- Carries the movement of a hand lever to the blades of an isolator inside a panel.
- Datum: the lever's crank pin, with x toward the pin on the blades, 483.8 mm away.
- Both pins are 8 mm shoulder screws that leave 6.6 mm under the head.
- With the isolator open, the lever's hub, 12 mm in diameter, lies at (25.8, -4.1) in the link's own plane. The link has to pass it. In all other positions the hub is further off, or lies behind the crank pin.
- It runs through a slot 7.4 mm wide and 58 mm high.
- Load: 1.5 kN, pushing to close and pulling to open.
- 240 a year.

A straight bar would run into the hub: its centre line passes 4.1 mm from the hub's axis, and 13 mm are needed for half the bar and half the hub. So the link has a gooseneck. A short leg leaves the crank pin at an angle to a knee at (22, 11), and a long leg runs from there to the other pin. That leaves 2 mm beside the hub.

The link is 6 mm thick, to turn freely under the screw heads, and 14 mm wide. At the knee the load acts 11 mm off centre: 84 MPa of bending and 18 MPa direct, which S235 takes.

Pushing is the weaker case. Taken as pinned, the flat bar would buckle sideways at about 2.2 kN, 1.5 times the load; the screws' shoulders, which keep it flat at both ends, add to that.

The crank lies in the plane of the sheet, so the laser cuts it and no bending is needed.

CAD program (CadQuery, mm):

```python
"""Feeder link. The origin is on the lever's crank pin; the brief's x runs along Y here, its y along Z, and the thickness along X."""

from math import atan2, cos, degrees, dist, radians, sin
import cadquery as cq

PIVOT_D = 8
TERMINAL_Y = 510
# throw, crank, neck: how far its link is cranked to clear the hub
HANDLES = {"Feeder": (176, 26.1, 11), "Incomer": (155, 28, 0)}  # a closed feeder handle stands upright, clear of the meters on the open door
CRANK_CLOSED = -7
HANDLE_OUT = 41
LINK_T = 6
LINK_W = 14
ISOLATOR_DROP = 55
JAW_FOOT = 15
BLADE_OUT = 56
BLADE_OPEN = 50
CROSSBAR_R = 68
ISOLATOR_Y = TERMINAL_Y + JAW_FOOT


def polar(r, angle, centre=(0, 0)):
    return centre[0] + r * cos(radians(angle)), centre[1] + r * sin(radians(angle))


def bearing(a, b):
    return degrees(atan2(b[1] - a[1], b[0] - a[0]))


def arm(a, b, width):
    """A flat bar with round ends about a and b."""
    return (
        cq.Workplane("YZ")
        .center((a[0] + b[0]) / 2, (a[1] + b[1]) / 2)
        .slot2D(dist(a, b) + width, width, bearing(a, b))
        .extrude(LINK_T)
    )


def crank_pin(kind, centre=(0, 0)):
    throw, crank, _ = HANDLES[kind]
    return polar(crank, throw + CRANK_CLOSED, centre)


def link_ends(kind):
    """Crank pin and crossbar in (y, z) from the handle's height, with the isolator open."""
    return crank_pin(kind, (-HANDLE_OUT, 0)), polar(CROSSBAR_R, 90 + BLADE_OPEN, (ISOLATOR_Y - BLADE_OUT, -ISOLATOR_DROP))


kind = "Feeder"

ends, neck = [(0, 0), (dist(*link_ends(kind)), 0)], HANDLES[kind][2]
part = cq.Workplane("YZ")
for leg in [(end, (2 * neck, neck)) for end in ends] if neck else [ends]:
    part = part.union(arm(*leg, LINK_W))
part = part.cut(cq.Workplane("YZ").pushPoints(ends).circle(PIVOT_D / 2).extrude(LINK_T))

result = part
```
